Shaft through one half of a pool robot's scrubbing brush. Positions run outward from the machine's centre plane.

- Central support: a plain plastic bore of 6.2 mm from 0.6 to 8.1.
- Brush: two end caps, from 8.4 to 18 and from 130 to 139.6, with D-shaped bores 8 mm across, flat 3.1 from the axis. They drive the brush.
- Chassis wall: a 9 mm hole at 141 to 143.5.
- Side plate: two plastic bushes of 8 mm free bore, closing by up to 0.1 when pressed in. Their flanges face outward on both sides, at 148 and 168.
- Pinion: from 168.2 to 184.2, bore with two flats 6.1 apart.

The brush is in place first; the shaft slides in from outside, and the side plate goes on after it. It turns at 150 rpm. If the brush jams, the pinion puts in 1.4 N m. Room ends at 190. Sand and chlorinated water all its life. 60,000 a year.

Wet grit and an 8 mm bore call for 316 stainless bar, turned and ground, with the flats milled last. The journals are 7.85 mm, which leaves play when the bushes close.

The shaft must pass through both D-shaped bores before it reaches the central support. Its inner journal is therefore round and 5.95 mm across: at a radius of 2.98 it lies just under the flat, which is 3 mm from the axis. One long flat, as far as 141.3, drives both caps. Two flats, 6 apart, take the pinion from 168.1 outward.

Two clip grooves, 6 mm across, fix it endways. The clip at 147.1 stops against the inner bush, and the one at 184.4 keeps the pinion on. Outward, the end play is thus set in the side plate. Inward, the shoulder at 8.4 meets the support at 8.1 after 0.3 mm, before the outer clip can press the pinion against its bush: that takes at least 184.4 − 16 − 168 = 0.4 mm. The support therefore steadies the tip and also takes the inward thrust, which is small, as the pinion's teeth are straight and the brush slides on the shaft.

The jam torque passes the inner groove: 16 × 1,430 / (π × 6³) = 34 MPa in shear, which is low for this steel.

The model, in CadQuery:

```python
"""Brush shaft. Its round inner journal lies under the long flat, and passes through the brush caps"""

import cadquery as cq

FAR = 320  # cutters run out to here
BAY_X = 141.3
SHAFT_D = 8
FIT = 0.05
BUSH_PLAY = 0.15  # of a journal in its bush, which closes as it is pressed into a moulded seat
SHAFT_JOURNAL = SHAFT_D - BUSH_PLAY
SHAFT_FLAT = 3
PINION_HUB = 16
BOSS_IN = 149
BOSS_OUT = 167
GROOVE_X = BOSS_OUT + PINION_HUB + 1.4
SHAFT_END = 187
PINION_FLAT_X = BOSS_OUT + 1.1
CLIP_GROOVE = 6
GROOVE_WIDE = 0.8
BRUSH_SHAFT_FROM = 1
BRUSH_GROOVE_X = BOSS_IN - 1.9
BRUSH_JOURNAL, BRUSH_SHOULDER = 6, 8.4


def block(x0, x1, y0, y1, z0, z1):
    return cq.Workplane("XY").box(x1 - x0, y1 - y0, z1 - z0, centered=False).translate((x0, y0, z0))


def shaft_end():
    """(radius, z) along the outer end of a gear shaft."""
    r = SHAFT_JOURNAL / 2
    return [*clip_groove(GROOVE_X), (r, SHAFT_END - 0.5), (r - 0.5, SHAFT_END), (0, SHAFT_END)]


def clip_groove(x):
    r = SHAFT_JOURNAL / 2
    return [(r, x), (CLIP_GROOVE / 2, x), (CLIP_GROOVE / 2, x + GROOVE_WIDE), (r, x + GROOVE_WIDE)]


def gear_shaft(start, journal, middle, flat):
    r = journal / 2
    pinion_flat = block(SHAFT_FLAT, 9, -9, 9, PINION_FLAT_X, FAR)
    return (
        cq.Workplane("XZ")
        .polyline([(0, start), (r - 0.5, start), (r, start + 0.5), *middle, *shaft_end()])
        .close()
        .revolve(360, (0, 0), (0, 1))
        .cut(flat)
        .cut(pinion_flat)
        .cut(pinion_flat.mirror("YZ"))
    )


inner = BRUSH_JOURNAL - FIT
shoulder = [(d / 2, BRUSH_SHOULDER) for d in (inner, SHAFT_JOURNAL)]

result = gear_shaft(BRUSH_SHAFT_FROM, inner, [*shoulder, *clip_groove(BRUSH_GROOVE_X)], block(SHAFT_FLAT, 9, -9, 9, 0, BAY_X))
```
